The last shaft of a robot's wrist carries the tool and turns it with up to 28 N m, while the load's weight bends it with about 23 N m at its bearing. Its front is a tool face to ISO 9409-1-40-4-M6: 50 mm across, with a 25 mm H7 recess, four M6 threads and a 6 mm dowel hole on a 40 mm circle. Behind that face lie, in order, the housing cap's front at 17 mm, a 40 mm lip seal from 17 to 24, a 30 × 55 × 10 crossed roller bearing from 26 to 36, its M30 × 1.5 lock nut, and the back of a mitre gear at 70.5 mm, with a 14 mm H7 bore and a 5 mm keyway. A 4 mm key laid in a notch in the cap must be able to lock the shaft at zero. Output is 400 a year.

Everything lies on one axis, so I turn flange and shaft in one piece from quenched and tempered 42CrMo4 and grind the fits last. The diameters fall from front to back, 50, 40, 30, 20 and 14 mm, so seal, bearing, nut and gear all slide on from behind.

The bearing seat is 29.99 mm: the ring slides on, and the nut clamps it against the 40 mm shoulder. The gear seat is 14.025 mm for a shrink fit, with a key behind it. The program cuts the key seat from a radius of 7.1 mm down to a floor 4 mm from the axis: a cut from the nominal 7 mm would leave a film 0.0125 mm thick over it. That end is the weakest. Taking only the 11 mm left beside the key seat, 28 N m gives 16 × 28,000 / (π × 11³) = 107 MPa in shear, which leaves this steel room for the bending that the gear adds.

The head of the flange is 16 mm thick. It clears the cap by 1 mm, and the M6 holes, drilled about 14 mm deep, end in solid metal, so no grease leaks through. A 4 mm wide notch in the rim, 2 mm deep, takes the zeroing key, but not a plain one: the cap's notch is 2 mm deep and ends 27.5 mm from the axis, so a key lying flat in it stops 2.5 mm short of the rim. So I step the key: it is 4 mm wide and 6 mm high, with 2.2 mm cut from under its inner 6 mm, and this nose passes 0.2 mm over the cap's front and reaches 1.5 mm into the rim.

The part in OpenSCAD (millimetres):

```openscad
// Tool flange. z runs forward along the shaft from the wrist's centre; the tool face, from which the brief counts back, is at z = 100.

$fn = 96;
eps = 0.01;

WRIST = 100;
LEAD = 0.5;  // lead-in chamfer
TIGHT = 0.01;  // the bearing's seat is this much under 30 mm, so that the ring slides on
PITCH = 1;  // M6
KEY_DEPTH = 3;  // DIN 6885: depth in the shaft
DRILL_POINT = 140;
WRIST_GAUGE = 4;

MITRE_START = 14;
MITRE_BACK = 29.5;
MITRE_GRIP = 0.025;
MITRE_KEY_WIDTH = 5;
MITRE_KEY_LENGTH = 14;
MITRE_KEY_SHAFT = 14;
MITRE_KEY_Z = 22;
FLANGE_BEARING = [30, 55, 10];
FLANGE_BEARING_REAR = 64;
FLANGE_BEARING_FRONT = FLANGE_BEARING_REAR + FLANGE_BEARING[2];

mitre_r = (MITRE_KEY_SHAFT + MITRE_GRIP) / 2;
seat_r = (FLANGE_BEARING[0] - TIGHT) / 2;

// ISO 9409-1-40-4-M6
TOOL_FLANGE = [
    [0, MITRE_START],
    [mitre_r - LEAD, MITRE_START], [mitre_r, MITRE_START + LEAD],
    [mitre_r, MITRE_BACK],
    [10 - LEAD, MITRE_BACK], [10, MITRE_BACK + LEAD],
    [10, 56],
    [15 - LEAD, 56], [15, 56 + LEAD],
    [15, FLANGE_BEARING_REAR + 1],
    [seat_r, FLANGE_BEARING_REAR + 1],
    [seat_r, FLANGE_BEARING_FRONT],
    [20 - LEAD, FLANGE_BEARING_FRONT], [20, FLANGE_BEARING_FRONT + LEAD],
    [20, 84],
    [25 - LEAD, 84], [25, 84 + LEAD],
    [25, WRIST - LEAD], [25 - LEAD, WRIST],
    [12.5 + LEAD, WRIST], [12.5, WRIST - LEAD],
    [12.5, WRIST - 6],
    [0, WRIST - 6]
];

// A hole sunk along -z, with its pilot drill of diameter d going on to the depth deep.
module hole(size, depth, d, deep) {
    rotate_extrude()
        polygon([
            [0, eps], [size / 2, eps], [size / 2, -depth], [d / 2, -depth],
            [d / 2, -deep], [0, -deep - d / 2 / tan(DRILL_POINT / 2)]
        ]);
}

module tap(size, depth) {
    hole(size, depth, size - PITCH, depth + 3 * PITCH);
}

module ream(size, depth) {
    hole(size, depth, size - 0.2, depth + 2);
}

module rounded_rectangle(length, width, r) {
    hull()
        for (x = [-1, 1], y = [-1, 1])
            translate([x * (length / 2 - r), y * (width / 2 - r)])
                circle(r);
}

module key_seat() {
    // starts above the nominal shaft, to clear a seat ground larger for a shrink fit
    translate([MITRE_KEY_SHAFT / 2 - KEY_DEPTH, 0, MITRE_KEY_Z])
        rotate([90, 0, 90])
            linear_extrude(KEY_DEPTH + 0.1)
                hull()
                    for (s = [-1, 1])
                        translate([0, s * (MITRE_KEY_LENGTH + 0.2 - MITRE_KEY_WIDTH) / 2])
                            circle(d = MITRE_KEY_WIDTH);
}

module mastering_notch() {
    translate([25 - 2, 0, 87])
        rotate([90, 0, 90])
            linear_extrude(2 + eps)
                rounded_rectangle(WRIST_GAUGE, 12, WRIST_GAUGE / 2 - 0.2);
}

difference() {
    rotate_extrude()
        polygon(TOOL_FLANGE);

    // tool screws
    for (k = [0:3])
        rotate([0, 0, 45 + 90 * k])
            translate([40 / 2, 0, WRIST])
                tap(6, 10);

    // dowel
    translate([0, 20, WRIST])
        ream(6, 6);

    key_seat();
    mastering_notch();
}
```
